Each rotor of a small drone turns on a vertical shaft, with a gear wheel at the foot and the propeller on top. Heights are from the floor.

- Wheel: acetal, hub from 23.5 to 26.45, bore 2.02 mm. It is pressed on from above and must not slip or be pulled off.
- Bushes: oil-filled bronze, bore 2.00 mm, from 26.6 to 29.1 and from 48.9 to 51.4. The shaft goes up through them from below with the wheel already on.
- Propeller: its 2 mm bore ends at 58.9. From 56.2 up the bore has two flats, 1.56 mm apart. A 1.2 mm screw crosses it at 57.5, square to the flats.
- Below the wheel, down to 22.3, there is free room.

The rotor pulls up with 0.85 N at most. It takes 9 mN m at peak and turns at up to about 6,900 rpm. It lives outdoors, in damp grass. We need 400,000 a year for a cheap toy.

The shaft must drive at both ends, run in bronze and not rust. I take 304 stainless wire and head it, which forms the head with hardly any waste. The flats are then milled and deburred, and the knurl is rolled. Pressing the flats would push aside 0.4 of the wire's 3.0 mm² of section, and the end would spread too wide for the 2.00 mm bushes that it must pass. Turning would be too slow at this number and price.

The running part is 1.96 mm, with 0.04 mm of play in the bushes. The torque hardly loads it: 16 x 9 / (π x 1.96³) = 6 MPa in the round part. Beside the cross hole it is several times that, which the steel still takes easily.

The head is 3.4 mm across and 0.6 mm thick, and sits under the wheel. When the rotor pulls up, the head carries the wheel's hub against the lower bush, so the press fit takes no lift. Inside the hub a knurl of 2.1 mm bites into the 2.02 mm bore and carries the torque.

On top two flats, 1.5 mm apart from 55.6 up, drive the propeller with 0.06 mm of play. They also turn the cross hole into line with the propeller's. The hole is 1.25 mm, drilled in a jig after heading, and clears the 1.2 mm screw.

The model, in CadQuery:

```python
"""Rotor shaft."""

import cadquery as cq

LOWER_BUSH_Z = 26.6
SHAFT_D, SHAFT_Z, SHAFT_TOP, SHAFT_HEAD_D, KNURL_D = 1.96, 23.5, 58.9, 3.4, 2.1
SHAFT_FLATS, FLATS_Z = 1.5, 55.6
WHEEL_HUB_TOP = LOWER_BUSH_Z - 0.15
CROSS_SCREW_Z = 57.5


def turned(profile):
    """A profile of (radius, z), revolved about z."""
    return cq.Workplane("XZ").polyline(profile).close().revolve(360, (0, 0), (0, 1))


SHAFT_PROFILE = [(0, SHAFT_Z - 0.6), (SHAFT_HEAD_D / 2 - 0.2, SHAFT_Z - 0.6), (SHAFT_HEAD_D / 2, SHAFT_Z - 0.4), (SHAFT_HEAD_D / 2, SHAFT_Z), (KNURL_D / 2, SHAFT_Z),
                 (KNURL_D / 2, WHEEL_HUB_TOP - 0.4), (SHAFT_D / 2, WHEEL_HUB_TOP - 0.2), (SHAFT_D / 2, SHAFT_TOP - 0.3), (SHAFT_D / 2 - 0.2, SHAFT_TOP), (0, SHAFT_TOP)]
CROSS_HOLE_D = 1.25


def beside_flats(across, z, ramp=0.0):
    """What lies outside two flats above z; ramp leads into them from below."""
    return (
        cq.Workplane("YZ")
        .polyline([(across / 2, z), (across / 2 + 0.4, z - ramp), (across / 2 + 0.4, SHAFT_TOP), (across / 2, SHAFT_TOP)])
        .close()
        .extrude(1, both=True)
        .mirror("XZ", union=True)
    )


def make_rotor_shaft():
    """Headed under the wheel and knurled inside it. Two flats drive the propeller and line it up with the hole for its screw"""
    cross_hole = (
        cq.Workplane("XZ", origin=(0, 0, CROSS_SCREW_Z))
        .circle(CROSS_HOLE_D / 2)
        .extrude(SHAFT_D, both=True)
    )
    return turned(SHAFT_PROFILE).cut(beside_flats(SHAFT_FLATS, FLATS_Z)).cut(cross_hole)


result = make_rotor_shaft()
```
